This part fixes a robot's head to its neck servo and closes it behind. Datum: deck top, head's middle, on the seam with the face; x sideways, y up, z forward.

- Servo: x ±10, y 8 to 46.5, z -24 to 16. Two pilots for 2 mm screws on top at x ±7, z 7. A 5 mm pivot stands 2.8 mm out of the top at x 0, z -14. Its 20 mm horn turns below, about z -14. Its lead leaves backward at y 41.5, from a grommet, 4.6 x 5.6, that reaches back to z -27; its plug, 8.1 x 5.6, must pass.
- Face: outline at the seam has its crown at y 56.5, temples (±22.2, 54.4), jaw (±18, 9), cheeks (±13.5, 4.4), chin y 1.7. Bosses at (±14, 47.5) and (±13.6, 20) end at z 11 and take 2 x 10 tapping screws driven from behind, heads 3.8 across.
- Eye lead: leaves backward at (13.2, 28.5); its plug, 4.5 x 5.8, must pass.
- It slides on from behind, before the face.
- The robot, 2 kg, may land on its head.
- Yearly need: 2,000.

Sliding on from behind means that the hold must reach forward over the servo. Two prongs do so, each with a slot open at its tip, and are screwed to the top of the case at z 7. Ribs inside hook 4 mm round the servo's rear end with 0.1 mm of play, so the prongs do not take a blow alone.

I mould it in ABS with 1.5 mm walls; the prongs, posts and ribs all point along the mould's opening.

Four hollow posts run forward to z 11 and meet the face's bosses. Their 4.2 mm bores pass the screw heads and a driver, and a 2 mm floor leaves 8 mm of screw for the boss. A lip, 1.2 mm high and 0.7 thick, steps into the face and aligns the seam.

Two windows in the rear wall let out the leads: 9.5 x 7 mm for the servo's, and 5.5 x 7 for the eye plug. A notch underneath clears the horn.

The model, in build123d:

```python
"""Head back."""

from functools import cache
from math import radians, tan
from build123d import *

SCREW_HOLE = 2.2
BOLT_HOLE = 2.4
PILOT = 1.6
CASE_W, CASE_HEAD, CASE_TAIL, CASE_H = 20, 10, 30, 38.5
SPAN = 51.5  # half of it is the height of the servo's own origin over the deck; the case's levels count down from there
HORN_D = 20
HORN_T = 4
HORN_GAP = 2
BOSS_H = 2
CASE_FRONT = SPAN / 2 - HORN_T - HORN_GAP - BOSS_H
CASE_REAR = CASE_FRONT - CASE_H
SEAT_ROWS, SEAT_V = (14, 21, 28), 7
GROMMET_Z = CASE_REAR + 5
NECK_Y = 8
WALL, DRAFT = 2, 2
CORNER_R = WALL / 2
ROOT_R = 0.5
HEAD_WALL, HEAD_SEAM_Y, HEAD_HALF, HEAD_EDGE = 1.5, -6, 27.5, 3
HEAD_CROWN, HEAD_TEMPLE, HEAD_JAW, HEAD_CHEEK, HEAD_CHIN = 56.5, (22.2, 54.4), (18, 9), (13.5, 4.4), 1.7
FACE_R, CHIN_RISE, NAPE_RISE = 42, 4.7, 2.8
HEAD_SCREW_UP, HEAD_SCREW_LOW = (14, 47.5), (13.6, 20)
HEAD_SCREWS = [(s * x, y) for x, y in (HEAD_SCREW_UP, HEAD_SCREW_LOW) for s in (-1, 1)]
HEAD_BOSS = 4
HEAD_BOSS_Z = 11
HEAD_WELL = 4.2
LIP_H, LIP_T, LIP_PLAY, LIP_LOW = 1.2, 0.7, 0.05, 7  # stepped seam, from the jaw over the crown
PRONG_X, PRONG_NOSE = (3.6, 11.4), 3.4  # two prongs of the back half are screwed on top of the neck servo
RIB, RIB_HOOK, PIN_DRAFT = 1, 4, 0.6
CRADLE_PLAY, CRADLE_FLARE = 0.1, 3  # round the neck servo, and the slope that leads it in
EYE_X, EYE_UP = 13.2, 35
EYE_BOARD_Z = 18.4
EYE_LED_UP = 4
EYE_SCREW_X = 6.5
EYE_SCREWS = [(s * EYE_SCREW_X, EYE_UP - EYE_LED_UP) for s in (1, -1)]
EYE_SOCKET = (EYE_X, -2.5)  # on the back of the board; its lead leaves the head straight behind it
EYE_WAY = (5.5, 7)  # in the back of the head; it passes that lead's JST PHR-2 plug, 4.5 x 5.8 over its flange
PCB = 1.6
Z = Vector(0, 0, 1)
LOW, MID, HIGH = Align.MIN, Align.CENTER, Align.MAX


def both_sides(half):
    """The corners of a symmetric outline, counter-clockwise, from those of its right half listed top down."""
    return half[::-1] + [(-x, y) for x, y in half if x]


def corners(sketch, *points):
    return [sketch.vertices().sort_by_distance((*p, 0))[0] for p in points]


def head_outline(z, rise, inset):
    """The head's outline at z: drawn in by the draft, its underside lifted by the rise."""
    draft = abs(z) * tan(radians(DRAFT))
    temple, crown = (HEAD_TEMPLE[0] - draft, HEAD_TEMPLE[1] - draft), (0, HEAD_CROWN - draft)
    jaw = (HEAD_JAW[0] - draft + rise * (HEAD_TEMPLE[0] - HEAD_JAW[0]) / (HEAD_TEMPLE[1] - HEAD_JAW[1]), HEAD_JAW[1] + rise)
    half = [temple, jaw, (HEAD_CHEEK[0], HEAD_CHEEK[1] + rise), (0, HEAD_CHIN + rise)]
    with BuildSketch(Plane.XY.offset(z)) as outline:
        with BuildLine():
            Polyline(*half, *[(-x, y) for x, y in half[-2::-1]])
            ThreePointArc((-temple[0], temple[1]), crown, temple)
        make_face()
        if inset:
            offset(amount=-inset, kind=Kind.INTERSECTION)
        fillet(corners(outline, *both_sides(half[2:])), 8 - inset)
        fillet(corners(outline, *both_sides(half[:2])), HEAD_EDGE - inset)
    return outline.sketch


@cache
def head_body(way, inset):
    """The face (way 1), bowed from cheek to cheek, or the flat back of the head (way -1)."""
    with BuildPart() as body:
        loft([head_outline(0, 0, inset), head_outline(way * (HEAD_HALF + 0.5), CHIN_RISE if way > 0 else NAPE_RISE, inset)], ruled=True)
        if way > 0:
            with Locations((0, HEAD_CROWN / 2, HEAD_HALF - FACE_R)):
                Cylinder(FACE_R - inset, 2 * HEAD_CROWN, rotation=(90, 0, 0), mode=Mode.INTERSECT)
        else:
            split(bisect_by=Plane.XY.offset(inset - HEAD_HALF), keep=Keep.TOP)
        fillet(body.faces().sort_by(Axis.Z)[-1 if way > 0 else 0].edges(), 2.2 - inset)
    return body.part


NECK_LOW = SPAN / 2 - CASE_FRONT  # the neck servo's case, in the head
NECK_Z = HEAD_SEAM_Y - NECK_Y
NECK_TOP = NECK_LOW + CASE_H
NECK_SCREWS = [(SEAT_ROWS[1], v) for v in (-SEAT_V, SEAT_V)]


def seam_step(play):
    """All that lies inside the outer face of the lip, which is led in by its slope; with play, the rebate that takes it"""
    high, inset = LIP_H + 4 * play, HEAD_WALL - LIP_T - play
    with BuildPart() as step:
        loft([head_outline(0, 0, inset), head_outline(high, CHIN_RISE * high / HEAD_HALF, inset + 0.05)], ruled=True)
        split(bisect_by=Plane.XZ.offset(4 * play - LIP_LOW), keep=Keep.BOTTOM)
    return step.part


def head_cradle(way):
    """The ribs that cradle the neck servo. The face's are blended into its screw bosses; the back half's stop the case"""
    end = NECK_Z + (CASE_TAIL + 2 * CRADLE_PLAY if way > 0 else -CASE_HEAD)
    low, start = (NECK_LOW - CRADLE_PLAY, HEAD_BOSS_Z) if way > 0 else (0, end + RIB_HOOK)
    with BuildPart() as cradle:
        with BuildSketch(Plane.XY.offset(start)) as ribs:
            with Locations((-6, 0), (6, 0)):
                Rectangle(RIB, HEAD_SCREW_LOW[1], align=(MID, LOW))
            with Locations((0, HEAD_SCREW_LOW[1])):
                Rectangle(2 * HEAD_TEMPLE[0], RIB)
            with Locations((0, NECK_TOP - 1)):
                Rectangle(RIB, 14, align=(MID, LOW))
            if way > 0:
                with Locations(HEAD_SCREWS):
                    Circle(HEAD_BOSS / 2)
                fillet([v for v in ribs.vertices() if abs(v.Y - HEAD_SCREW_LOW[1]) < RIB and abs(v.X) < HEAD_JAW[0]], CORNER_R)
        extrude(amount=way * HEAD_HALF - start, taper=-PIN_DRAFT)
        with BuildSketch(Plane.XY.offset(end)):
            with Locations((0, low)):
                Rectangle(CASE_W + 2 * CRADLE_PLAY, NECK_TOP + CRADLE_PLAY - low, align=(MID, LOW))
        extrude(amount=start - end - way, taper=-CRADLE_FLARE, mode=Mode.SUBTRACT)
    return cradle.part


@cache
def head_room(way):
    """The hollow of one half, round its ribs and bosses"""
    with BuildPart() as room:
        add(head_body(way, HEAD_WALL))
        add(head_cradle(way), mode=Mode.SUBTRACT)
        if way > 0:
            fillet([e for e in room.edges(Select.NEW) if e.center().Z > HEAD_BOSS_Z + 0.1], ROOT_R)
            with BuildSketch(Plane.XY.offset(EYE_BOARD_Z + PCB)):
                with Locations(EYE_SCREWS):
                    Circle(HEAD_BOSS / 2)
            extrude(amount=HEAD_HALF - EYE_BOARD_Z - PCB, taper=-PIN_DRAFT, mode=Mode.SUBTRACT)
            fillet(room.edges(Select.NEW), ROOT_R)
            add(seam_step(LIP_PLAY))
            for spots, z, deep in ((HEAD_SCREWS, HEAD_BOSS_Z, 12.2), (EYE_SCREWS, EYE_BOARD_Z + PCB, 5.2)):
                with BuildSketch(Plane.XY.offset(z)):
                    with Locations(spots):
                        Circle(PILOT / 2 + 0.03)
                extrude(amount=deep, taper=PIN_DRAFT)
        else:
            with BuildSketch():
                with Locations([(s * HEAD_TEMPLE[0], HEAD_SCREW_LOW[1]) for s in (1, -1)]):
                    Rectangle(2 * (HEAD_TEMPLE[0] - HEAD_SCREW_LOW[0]), HEAD_WELL + RIB)
            extrude(amount=-HEAD_HALF, taper=-PIN_DRAFT, mode=Mode.SUBTRACT)
    return room.part


@cache
def head_back_spigots():
    """What reaches over the seam: the lip, four hollow posts that meet the face's bosses, and two slotted prongs on the neck servo"""
    root, screw = HEAD_WALL / 2 - HEAD_HALF, NECK_Z + NECK_SCREWS[0][0]
    with BuildPart() as spigots:
        add(seam_step(0))
        extrude(head_outline(0, 0, HEAD_WALL), LIP_H, dir=Z, mode=Mode.SUBTRACT)
        with BuildSketch(Plane.XY.offset(HEAD_BOSS_Z)):
            with Locations(HEAD_SCREWS):
                Circle(HEAD_WELL / 2 + RIB)
        extrude(amount=root - HEAD_BOSS_Z, taper=-PIN_DRAFT)
        add([prong(root, screw, s) for s in (1, -1)])
    return spigots.part


def prong(root, screw, s):
    """Its root lies on the neck servo; the screw draws its tip down by the draft, 0.36"""
    rise = (screw + PRONG_NOSE - NECK_Z + CASE_HEAD) * tan(radians(PIN_DRAFT))
    with BuildPart() as part:
        with BuildSketch(Plane.XY.offset(screw + PRONG_NOSE)):
            with Locations((s * sum(PRONG_X) / 2, NECK_TOP + rise)):
                Rectangle(PRONG_X[1] - PRONG_X[0], HEAD_WALL - rise, align=(MID, LOW))
        extrude(amount=root - screw - PRONG_NOSE, taper=-PIN_DRAFT)
        with BuildSketch(Plane.XZ.offset(-NECK_TOP)):
            with Locations((s * SEAT_V, screw + PRONG_NOSE)):
                SlotCenterToCenter(2 * PRONG_NOSE, SCREW_HOLE, 90)
        extrude(amount=-2 * HEAD_WALL, mode=Mode.SUBTRACT)
    return part.part


def head_back_holes():
    """Screw wells and the ways for the leads"""
    with BuildPart() as holes:
        with BuildSketch(Plane.XY.offset(HEAD_BOSS_Z - WALL)):
            with Locations(HEAD_SCREWS):
                Circle(HEAD_WELL / 2)
        extrude(amount=-HEAD_BOSS_Z - HEAD_HALF, taper=-PIN_DRAFT)
        with Locations([(x, y, HEAD_BOSS_Z) for x, y in HEAD_SCREWS]):
            Cylinder(BOLT_HOLE / 2, WALL, align=(MID, MID, HIGH))
        with BuildSketch(Plane.XY.offset(-HEAD_HALF - 0.5)):
            with Locations((0, SPAN / 2 - GROMMET_Z - 0.5)):
                RectangleRounded(9.5, 7, 1)
            with Locations((EYE_SOCKET[0], EYE_UP - EYE_LED_UP + EYE_SOCKET[1])):
                RectangleRounded(*EYE_WAY, 1)
        extrude(amount=HEAD_WALL + 1)
    return holes.part


def head_back_notches():
    """Room for the neck's horn"""
    with BuildPart() as notch:
        with BuildSketch(Plane.XZ.offset(-NECK_LOW + 0.5)):
            with Locations((0, NECK_Z)):
                Circle(HORN_D / 2 + 0.6)
            Polygon((HORN_D / 2 + 0.6, NECK_Z), (HORN_D / 2 + 1.4, 0), (-HORN_D / 2 - 1.4, 0), (-HORN_D / 2 - 0.6, NECK_Z), align=None)
        extrude(amount=NECK_LOW)
    return notch.part


with BuildPart() as half:
    add(head_body(-1, 0))
    add([head_room(-1), head_back_notches()], mode=Mode.SUBTRACT)
    add(head_back_spigots())
    add(head_back_holes(), mode=Mode.SUBTRACT)

result = half.part
```
